A robot's tool axis is driven through two belts in series. This plate carries the motor and the intermediate shaft, and must allow each belt its own tension, ±1.5 mm.

From the tool axis, with z = 0 on the frame: the intermediate shaft is at (77.2, −23.6), the motor at (128.0, −23.6). The frame has M4 threads at (48, −45), (107, −50), (139, −50) and (133, 4). The motor stands on top, shaft down: Ø30 pilot, M4 on Ø46, 5 mm flange. The shaft's bearing housing also stands on top, with slots along x for two M4 screws 23.5 mm from its axis, at −42° and 138°. Its lower bearing, Ø28 outside, is open below and needs support; a Ø16 shaft collar turns inside.

The belts run below: 216 N towards the tool axis at z = −25, and 80 N towards the motor at z = −7.5. Another plate fills y above 7 up to x = 115 and above 13 from x = 120. 600 a year.

Two belts in series need two separate adjustments. The housing slides along x on the plate, which tensions the belt from the motor. The whole plate then slides along −17°, the line from tool axis to intermediate shaft, and tensions the second belt without disturbing the first. Its four slots over the frame's threads therefore lie at −17°, with 3 mm of travel.

The plate is laser-cut from 5 mm S235 and zinc plated; at 600 a year a press tool would not pay. The laser holds about ±0.1 mm, and the zinc narrows a hole by up to about 0.02 mm, so a hole of 30.0 mm for the motor's Ø30 pilot could come out 0.12 mm too tight. It is therefore drawn at 30.2 mm, which leaves the pilot at least 0.08 mm; the belt's adjustment takes up the play. The thickness gives the motor's M4 × 10 screws 5 mm of thread. The belts tip the shaft with about 216 × 25 − 80 × 7.5 = 4.8 N m. The 80 N runs between shaft and motor, which both sit on the plate, so the plate itself is tipped with 216 × 25 = 5.4 N m, and four screws spread round it take that.

The opening under the housing is a slot 25 mm wide, lengthened by 3 mm along x. The Ø16 collar stays free over the whole adjustment, while the edges still support the Ø28 bearing from below. The outline is 110 × 65 mm and keeps clear of the neighbouring plate.

CAD program (FreeCAD, mm):

```python
"""Roll plate. The tool axis (QUILL) is at x = -175, y = 0; z = 0 on the frame."""

import math
import FreeCAD as App
import Part
from FreeCAD import Vector

OUTER_LENGTH = 175
CLEAR = {2.5: 2.9, 3: 3.4, 4: 4.5, 5: 5.5, 6: 6.6, 8: 9}
MOTOR_100 = dict(side=40, flange=5, length=76, pilot=30, spigot=2.5, pcd=46, screw=4, shaft=8, reach=25, key=(3, 14), end=3)  # 40 mm servo frames have a 3 mm key
ROLL_BOSSES, ROLL_POSTS = [(-127, -45), (-36, -50), (-68, -50)], [(-42, 4)]
BELT_PITCH = 3
FIRST_TEETH = (16, 54)
SECOND_TEETH = (20, 68)
FIRST_BELT = 213
SECOND_BELT = 300
IDLER_ANGLE = -17
PLATE_T, PLATE_CORNER_R, PLATE_TRAVEL = 5, 4, 3
PILOT_PLAY = 0.2  # on the diameter, for the laser's tolerance and the zinc
ROLL_OUTLINE = [(-134, -50), (-80, -55), (-31, -55), (-24, -44), (-24, -3), (-34, 10), (-50, 10), (-55, -1), (-120, -1), (-134, -26)]
HOUSING_LIP_D = 25
HOUSING_EAR = 23.5
HOUSING_ANGLE = -42


def polar(r, degrees, about=(0, 0)):
    return about[0] + r * math.cos(math.radians(degrees)), about[1] + r * math.sin(math.radians(degrees))


def ring(pcd, angles, about=(0, 0)):
    """Places on a bolt circle."""
    return [polar(pcd / 2, a, about) for a in angles]


def spaced(count, first=0):
    return [first + 360 * i / count for i in range(count)]


def centres(length, teeth):
    """The centre distance that a belt of this pitch length gives."""
    free, step = length - sum(teeth) * BELT_PITCH / 2, (teeth[1] - teeth[0]) * BELT_PITCH / math.pi
    return (free + math.sqrt(free**2 - 2 * step**2)) / 4


QUILL = (-OUTER_LENGTH, 0)
IDLER = polar(centres(SECOND_BELT, SECOND_TEETH), IDLER_ANGLE, QUILL)
ROLL_MOTOR = polar(centres(FIRST_BELT, FIRST_TEETH), 0, IDLER)
HOUSING_SCREWS = ring(2 * HOUSING_EAR, spaced(2, HOUSING_ANGLE), IDLER)


def motor_holes(motor, about=(0, 0)):
    return ring(motor["pcd"], spaced(4, 45), about)


ROLL_PLATE_TAPS = {4: motor_holes(MOTOR_100, ROLL_MOTOR) + HOUSING_SCREWS}
ROLL_SLOTS = ROLL_BOSSES + ROLL_POSTS


def slot(travel, d, place, angle=0):
    """A slot through the plate, with its middle at place."""
    h, r = travel / 2, d / 2
    wire = Part.Wire([
        Part.LineSegment(Vector(-h, -r, 0), Vector(h, -r, 0)).toShape(),
        Part.Arc(Vector(h, -r, 0), Vector(h + r, 0, 0), Vector(h, r, 0)).toShape(),
        Part.LineSegment(Vector(h, r, 0), Vector(-h, r, 0)).toShape(),
        Part.Arc(Vector(-h, r, 0), Vector(-h - r, 0, 0), Vector(-h, -r, 0)).toShape(),
    ])
    solid = Part.Face(wire).extrude(Vector(0, 0, PLATE_T))
    solid.Placement = App.Placement(Vector(place[0], place[1], 0), App.Rotation(Vector(0, 0, 1), angle))
    return solid


def motor_plate(outline, motor, slots, angle, taps):
    """A plate that carries a motor by its pilot, and slides on its slots to tension the belt."""
    points = [Vector(x, y, 0) for x, y in outline]
    plan = Part.Face(Part.makePolygon(points + points[:1]))
    blank = plan.extrude(Vector(0, 0, PLATE_T))
    corners = [e for e in blank.Edges if e.BoundBox.ZLength > PLATE_T / 2]
    blank = blank.makeFillet(PLATE_CORNER_R, corners)
    holes = [slot(PLATE_TRAVEL, CLEAR[4], place, angle) for place in slots]
    for d, places in [(MOTOR_100["pilot"] + PILOT_PLAY, [motor]), *taps.items()]:
        holes += [Part.makeCylinder(d / 2, PLATE_T, Vector(x, y, 0)) for x, y in places]
    return blank.cut(holes)


plate = motor_plate(ROLL_OUTLINE, ROLL_MOTOR, ROLL_SLOTS, IDLER_ANGLE, ROLL_PLATE_TAPS)
plate = plate.cut(slot(PLATE_TRAVEL, HOUSING_LIP_D, IDLER))

result = plate
Part.show(result)
```
